A welding robot arm stands on a riser bolted to a steel deck. This part is the riser's upright, between its foot plate and its top plate.
- The plates are 670 mm apart, each 20 mm thick; both are steel.
- Top plate: four M16 threads on a 260 mm square and two 12 mm dowel holes, 135 mm in front of the centre and 95 mm to each side. All open downward and must stay clear.
- Foot plate: M12 bolts in two rows, 190 mm to each side of the centre; a spanner must reach them.
- A hose clamp sits on one side, centred 130 mm above the lower end. Its two M6 screws are 33 mm apart, one above the other.
- Worst load at the lower end: 2.3 kN m of bending and 1.03 kN m of twist, reversing.
- Stiffness matters, because the torch works up to 1.4 m out.
- 200 a year, indoors, painted.

The arm's start and stop torques bend and twist the riser, and any give shows at the torch. A closed square section resists both, so I drew the column as S235 hollow section, 220 × 220 × 10 mm, sawn 670 mm long and welded to both plates.

The bending stress is only 2.3 × 10⁶ / 550,000 = 4 MPa. Stiffness sets the size: under full twist the column turns 0.00009 rad, about 0.13 mm at 1.4 m.

220 mm is the widest stocked size that fits. The M16 threads start 122 mm from the centre in x and in y, and the column's sides are at 110 mm, so the drills come out beside it and the arm's bolts pull only 20 mm outside the walls. At the bottom, 80 mm remains between the wall and the foot bolts' centres.

Square hollow section is stocked at 220 and 250 mm, not at 240. A 240 × 240 × 8 mm column would gain only 0.01 mm at 1.4 m, and couldn't be sawn from stock. A 250 mm column would leave only 4 mm for the weld beside the dowel holes; this one leaves 19 mm.

The 10 mm wall takes the hose clamp's M6 threads directly, tapped through, so no boss is welded on.

CAD program (FreeCAD, mm):

```python
"""Riser column, lying along X: the origin is at mid-length, +X is up on the riser, and the hose clamp's side faces +Z."""

import FreeCAD as App
import Part
from FreeCAD import Vector

RISER_HEIGHT = 710
RISER_COLUMN, RISER_PLATE = (220, 220, 10), 20
HOSE_SCREWS = [(-16.5, 0), (16.5, 0)], 6
RISER_HOLDER = Vector(150 - RISER_HEIGHT / 2, 0, RISER_COLUMN[1] / 2)


def rounded_bar(width, height, length, radius):
    """A bar along X, centred on the origin, with its long edges rounded."""
    bar = Part.makeBox(length, width, height, Vector(-length / 2, -width / 2, -height / 2))
    long_edges = [e for e in bar.Edges if abs(e.BoundBox.XLength - length) < 0.01]
    return bar.makeFillet(radius, long_edges)


def box_tube(size, length):
    width, height, wall = size
    outside = rounded_bar(width, height, length, 1.5 * wall)
    inside = rounded_bar(width - 2 * wall, height - 2 * wall, length, 0.5 * wall)
    return outside.cut(inside)


column = box_tube(RISER_COLUMN, RISER_HEIGHT - 2 * RISER_PLATE)

# tapped through the wall
points, d = HOSE_SCREWS
for x, y in points:
    start = RISER_HOLDER + Vector(x, y, 1)
    column = column.cut(Part.makeCylinder(d / 2, RISER_COLUMN[2] + 2, start, Vector(0, 0, -1)))

result = column
Part.show(result)
```
